Design the arm that carries one rotor of a racing quadcopter. Take the rotor's axis as the origin, with x pointing outward. A motor with a 25 mm foot stands on top, held by four M3 screws at 45° to x, one opposite pair 16 mm apart and the other 19 mm. Its shaft end, with a 6 mm clip, turns 2.2 mm below the foot.

The root is clamped between two plates from x = −74 inward, by M3 bolts at x = −78 and −90, y = ±6.75. A rimmed seat there is 21.2 mm wide and closed at x = −94.6. Between motor and root the arm carries a speed controller on a 34 × 14 mm film, centred at x = −45.

The rotor lifts 10 N and twists with 0.12 N·m. Renters crash these craft, so arms must be cheap to replace. The shop can't cut carbon or glass sheet. Yearly need: 4,000.

A replaceable arm should be a flat blank with nothing but holes in it, so this one is routed from phenolic laminate, 4 mm thick.

Bending governs. At the outer bolts the moment is at most 10 × 78 = 780 N·mm. The arm is 20.6 mm wide there, less two 3.2 mm holes, so the stress is 21 MPa, about a fifth of what the sheet bears. The tip rises nearly 2 mm at full thrust. At 3 mm thick it would rise more than twice as far.

The width follows the moment: 21 mm at the root, which leaves 0.1 mm a side in the seat, and 15 mm at the neck. It then opens to a 24 mm head under the motor's foot. An 8.5 mm hole in the head clears the turning clip. Corners have a 2.5 mm radius, which suits the cutter and avoids sharp notches.

The part in CadQuery (millimetres):

```python
"""Arm."""

import math
import cadquery as cq

ARM_T = 4
M3_HOLE = 3.2
CORNER_R = 2.5
ARM_TIP = [(14, 6.5), (6, 12), (-6, 12), (-11, 9.5)]
ARM_NECK, ARM_ROOT, ARM_END = (-18, 7.5), (-82, 10.5), -94.5  # the root lies between the plates
ARM_BOLT_U, ARM_BOLT_V = (-78, -90), 6.75
ARM_CLIP_HOLE = 8.5  # room for the shaft's clip
FOOT_HOLES = (16, 19)  # the standard foot of a 22 size motor: M3 on a 16 x 19 cross

ARM_HOLES = [(u, s * ARM_BOLT_V) for u in ARM_BOLT_U for s in (-1, 1)]
FOOT = [(d / 2 * math.cos(math.radians(45 + 90 * k)), d / 2 * math.sin(math.radians(45 + 90 * k))) for k, d in enumerate(FOOT_HOLES * 2)]

half = [*ARM_TIP, ARM_NECK, ARM_ROOT, (ARM_END, ARM_ROOT[1])]
arm = (
    cq.Workplane("XY")
    .polyline(half + [(u, -v) for u, v in reversed(half)])
    .close()
    .extrude(ARM_T)
    .edges("|Z")
    .fillet(CORNER_R)
    .faces(">Z")
    .workplane(origin=(0, 0, 0))
    .hole(ARM_CLIP_HOLE)
    .pushPoints(ARM_HOLES + FOOT)
    .hole(M3_HOLE)
)

result = arm
```
